Swimmers must not pass behind a pool ladder, and this panel closes the part of that space next to the treads, to at least 950 mm above the floor, with no opening in it or beside the treads' edges that an 89 mm ball passes. Its datum is the floor under the middle of its pocket, which is 68.5 x 36.4 mm at the mouth, 42 mm up, with its bottom at 4.5 mm, an 8 mm hole through the middle of that bottom to let water in, and round beads 2.3 mm high at 22 mm. Toward the ladder, the treads' rear edges stand at -83, -10 and +63 mm at heights of 298, 580 and 862 mm; toward the wall, a second panel's edge rises from +38 mm at the floor, leaning 10.3°; and a collar with a 35 mm wide eye, which starts at +106 mm, slides down over both panels to a height of 845 mm. We need 20,000 a year, for chlorinated water.

A tall, thin frame that must be light and smooth suits flat blow moulding in HDPE: two skins 34 mm apart over all, with the window pinched out.

The edge next to the treads leans 19° and stays 23 to 72 mm behind them, under the 89 mm limit. The other edge follows the neighbouring panel with a 0.5 mm gap. One long window, under 80 mm across at its widest, saves plastic and lets water through. The bars beside it are still about 17 mm wide at their narrowest, more than four walls, so they stay hollow.

The panel ends at 1,060 mm, well above the collar, which steadies its upper part. Its foot is a tenon 68 mm long, slightly tapered. A groove across each face takes the pocket's beads with 0.3 mm of play, and about 1.45 mm of bead holds it down. An 11 mm hole in the foot floods the panel and a 3.5 mm vent at the top lets the air out.

The part in CadQuery (millimetres):

```python
"""Rear barrier panel, lying flat: Y is the height above the floor, Z runs through the thickness and X toward the wall. The pocket's middle is at X = -312."""

from math import cos, radians, tan
import cadquery as cq

WALL = 3.5  # mean wall of every blown piece, whose corners come out thinner
POOL = 1.8  # the melt rounds the inside corners
DRAFT = 2
GAP = 0.5
NECK_HOLE = 11  # the blow pin's neck is drilled right out where another piece covers it
VENT = 3.5
FLOOR, POCKET_PLAY, POCKET_DRAFT = 4.5, 0.55, 1  # pockets for the tenons of legs and panels
BEAD_R, BEAD_H, BEAD_L, BEAD_PLAY, SNAP_Z = 6, 2.3, 22, 0.3, 22  # round beads in the pockets snap into grooves in the tenons
FOOT_T = 42
BACK_X = -474
BACK_LEAN = 19
SEAM_X = -274
SEAM_LEAN = 10.3
PANEL_T = 34
PANEL_R = 5
PANEL_TOP = 1060
REAR_TENON = (-312, 68)


def slope_of(angle):
    return tan(radians(angle))


def line(x, lean):
    """An edge of the barrier: gives its point at height z, moved aside."""
    return lambda z, aside=0: (x + aside + z * slope_of(lean), z)


back = line(BACK_X, BACK_LEAN)
seam = line(SEAM_X, SEAM_LEAN)


def rounded(points, radii):
    """A polygon with a radius at each corner."""
    corners = [cq.Vector(x, y, 0) for x, y in points]
    wire = cq.Wire.makePolygon(corners, close=True)
    for corner, radius in zip(corners, radii):
        vertex = min(wire.Vertices(), key=lambda v: (v.Center() - corner).Length)
        wire = wire.fillet2D(radius, [vertex])
    return wire


def prism(outline, inset, height, slope):
    """A solid on the inset outline that narrows over its height (negative slope: widens)."""
    if inset:
        outline = outline.offset2D(-inset, "intersection")[0]
    return cq.Workplane("XY").add(outline).toPending().extrude(height, taper=slope)


def slab(outline, window, thick, radius, skin, slope=DRAFT):
    """A round-edged plate with a window, drafted both ways from the parting plane."""
    inset = skin / cos(radians(slope))
    height = thick / 2 - skin
    half = (
        prism(outline, inset, height, slope)
        .cut(prism(window, -inset, height, -slope))
        .faces(">Z").edges().fillet(max(radius - skin, POOL))
    )
    return half.union(half.mirror("XY"))


def tenon(x, length, back_root=0, front_root=0):
    """Corners of a tenon that stands in a pocket, from back to front."""
    taper = (FOOT_T - FLOOR) * slope_of(POCKET_DRAFT)
    return [(x - length / 2, FOOT_T + back_root), (x - length / 2 + taper, FLOOR), (x + length / 2 - taper, FLOOR), (x + length / 2, FOOT_T + front_root)]


def pocket_width(thick, z):
    return thick + 2 * (POCKET_PLAY + (z - FLOOR) * slope_of(POCKET_DRAFT))


def panel_groove(x, skin):
    """The groove for one bead, along X on the upper side of the tenon."""
    r = BEAD_R + BEAD_PLAY + skin
    end = BEAD_L / 2
    z = pocket_width(PANEL_T, SNAP_Z) / 2 + BEAD_R - BEAD_H
    return (
        cq.Workplane("XZ", origin=(x, SNAP_Z, z))
        .moveTo(-end - r, 0)
        .threePointArc((-end - r * cos(radians(45)), r * cos(radians(45))), (-end, r))
        .lineTo(end, r)
        .threePointArc((end + r * cos(radians(45)), r * cos(radians(45))), (end + r, 0))
        .close()
        .revolve(360, (0, 0, 0), (1, 0, 0))
    )


def rear_panel_form(skin):
    outline = rounded([*tenon(*REAR_TENON, 3, 1), seam(FOOT_T + 1, -GAP), seam(PANEL_TOP, -GAP), back(PANEL_TOP), back(88)], [3, 7, 7, 2, 7, 8, 8, 25])
    window = rounded([back(92, 62), seam(64, -48), seam(830, -18), back(830, 26)], [20, 14, 8, 8])
    groove = panel_groove(REAR_TENON[0], skin)
    return slab(outline, window, PANEL_T, PANEL_R, skin).cut(groove).cut(groove.mirror("XY"))


REAR_PANEL_HOLES = [((*seam(PANEL_TOP, -14), 0), (0, -1, 0), VENT, 6), ((REAR_TENON[0], FLOOR, 0), (0, 1, 0), NECK_HOLE, 6)]

outside, room = rear_panel_form(0), rear_panel_form(WALL)
result = outside.cut(room)
for at, way, d, depth in REAR_PANEL_HOLES:
    start = cq.Vector(*at) - cq.Vector(*way) * 2
    drill = cq.Solid.makeCylinder(d / 2, depth + 2, start, cq.Vector(*way))
    result = result.cut(cq.Workplane(obj=drill))
```
